Two thin plates form the thigh of a robot leg. This part goes between them and makes them act as one beam.

What it has to fit, in mm:
- Inner faces of the plates 22 apart; the plates are 1.5 thick and 24 high.
- M2.5 screws through each plate, 16 either side of the part's middle along the thigh, 4.8 above the centreline.
- At most 42.5 along the thigh, and nothing above or below the plates' edges. The plates are flat for 42.6 between their bends; the longest thighs have room for two of these parts in a row, 42.5 from middle to middle.

A sideways push at the foot bends the thigh across its plates with up to 0.9 N m. The part has to be light, since the lift servo has little torque to spare, and students must be able to undo it from outside. The yearly need is 24.

A channel suits this: its back spaces the plates and its flanges lie flat against them. The plates work as a couple 23.5 mm apart, so 0.9 N m becomes 38 N along each one, or 19 N on each of its two screws. Sheet of 1.5 mm is ample. It is 5052-H32, laser-cut and folded.

Clinch nuts inside the flanges let the screws go in from outside. Such a nut needs about 5 mm to an edge and must stay clear of the bend. With screws 16 mm from the middle, this gives a length of 42 mm. The nuts sit 6.2 mm below the back and 5 mm above the flange's edge, so the flanges are 11.2 mm deep and the back lies 11 mm above the centreline, inside the plates' height.

Three 10 mm holes at 13 mm pitch lighten the back and leave 3 mm between them. The nuts' holes are drilled after folding.

The model, in CadQuery:

```python
"""Femur web. A channel along y, its back at z = 0."""

import cadquery as cq

THIN = 1.5
CLINCH_HOLE, CLINCH_DROP = 4.2, 6.2  # M2.5 clinch nuts carry the threads in thin sheet, clear of a channel's bend
CLINCH_EDGE = 5  # from a clinch nut's centre to the sheet's edge; its maker asks for 4.8
CHANNEL_DEPTH = CLINCH_DROP + CLINCH_EDGE
WEB_LENGTH = 42
WEB_WIDTH = 22
WEB_HOLE = 10
WEB_HOLE_PITCH = 13
WEB_SCREW_PITCH = WEB_LENGTH / 2 - CLINCH_EDGE


def rounded_block(width, top, radius):
    """Block along y, from the channel's open side up to top, its upper long edges rounded."""
    return (
        cq.Workplane("XY", origin=(0, 0, -CHANNEL_DEPTH))
        .box(width, WEB_LENGTH, CHANNEL_DEPTH + top, centered=(True, True, False))
        .edges("|Y and >Z")
        .fillet(radius)
    )


def channel(width):
    return rounded_block(width, 0, 2 * THIN).cut(rounded_block(width - 2 * THIN, -THIN, THIN))


web = (
    channel(WEB_WIDTH)
    .faces(">Z")
    .workplane(origin=(0, 0, 0))
    .rarray(1, WEB_HOLE_PITCH, 1, 3)
    .hole(WEB_HOLE)
)
clinch_holes = (
    cq.Workplane("YZ", origin=(0, 0, -CLINCH_DROP))
    .rarray(2 * WEB_SCREW_PITCH, 1, 2, 1)
    .circle(CLINCH_HOLE / 2)
    .extrude(WEB_WIDTH / 2, both=True)
)

result = web.cut(clinch_holes)
```
